Two acetal slide rings are screwed to an aluminium base and carry a swinging blasting head. Acetal creeps under a tight screw, and the rings must also sit true to the base. One small part at each of the six screws has to solve both.

Heights count from the base's face:
- Base: M4 thread, with a 6 mm seat 1.5 mm deep round it.
- Rings: 6 mm holes through both, from 0 to 20.5 mm.
- Above that, a recess of 8.8 mm diameter up to 24 mm. The screw's button head, 2.2 mm high, must not stand out of it.
- Each screw is tightened to about 1.5 kN; the head's pull of 450 N is shared by all six.
- Wet grit and dust about; 240 a year.

A flanged sleeve takes the screw's force straight to the base. It is turned in one go from 303 stainless, which cuts well and doesn't rust.

The body is 5.96 mm, a close fit that pilots both rings and the base's seat. Under the flange it is 22.0 mm long, exactly the 1.5 mm seat plus 20.5 mm of acetal. The flange holds the rings down, and the sleeve, not the plastic, carries the preload.

The 4.1 mm bore just clears the M4 screw and keeps the wall thick. But the fillet under the screw's head is up to 4.7 mm across; it would foul a sharp mouth in the flange, and the head couldn't sit flat. So the mouth has a chamfer of 0.4 mm at 45°, which opens it to 4.9 mm. The weakest place is the foot with its 0.3 mm chamfer: 1,500 N on 9.4 mm² is 160 MPa, which steel and aluminium both bear.

The flange is 8.6 x 1 mm. With the screw's head on it the stack reaches 23.7 mm, just below the rings' face.

The model, in FreeCAD:

```python
"""Ring sleeve."""

import FreeCAD as App
import Part
from FreeCAD import Vector

ADAPTER_HEIGHT = 33
RING_SLEEVE_D, RING_SLEEVE_BORE, RING_SLEEVE_FLANGE, RING_SLEEVE_SEAT = 6, 4.1, (8.6, 1), 1.5
RING_SLEEVE_MOUTH = 0.4  # chamfer that clears the fillet under the screw's head
FRONT_RING_END_X = 57
RING_SCREW_SINK = 3.5


def turned(points):
    """Revolves (radius, height) points about Z."""
    profile = [Vector(x, 0, z) for x, z in points]
    face = Part.Face(Part.makePolygon(profile + profile[:1]))
    return face.revolve(Vector(0, 0, 0), Vector(0, 0, 1), 360)


RING_SLEEVE_X = ADAPTER_HEIGHT - RING_SLEEVE_SEAT
RING_SLEEVE_R, RING_SLEEVE_LENGTH = RING_SLEEVE_D / 2 - 0.02, FRONT_RING_END_X - RING_SCREW_SINK - RING_SLEEVE_X


def make_ring_sleeve():
    """Pilots both slide rings on the base (the adapter) and takes the screw's preload, so that the acetal doesn't creep.

    Z = 0 is the sleeve's foot, on the floor of the seat, 1.5 mm below the base's face."""
    bore, r, top, (d, t) = RING_SLEEVE_BORE / 2, RING_SLEEVE_R, RING_SLEEVE_LENGTH, RING_SLEEVE_FLANGE
    return turned([(bore, 0), (r - 0.3, 0), (r, 0.3), (r, top), (d / 2, top), (d / 2, top + t),
                   (bore + RING_SLEEVE_MOUTH, top + t), (bore, top + t - RING_SLEEVE_MOUTH)])


result = make_ring_sleeve()
Part.show(result)
```
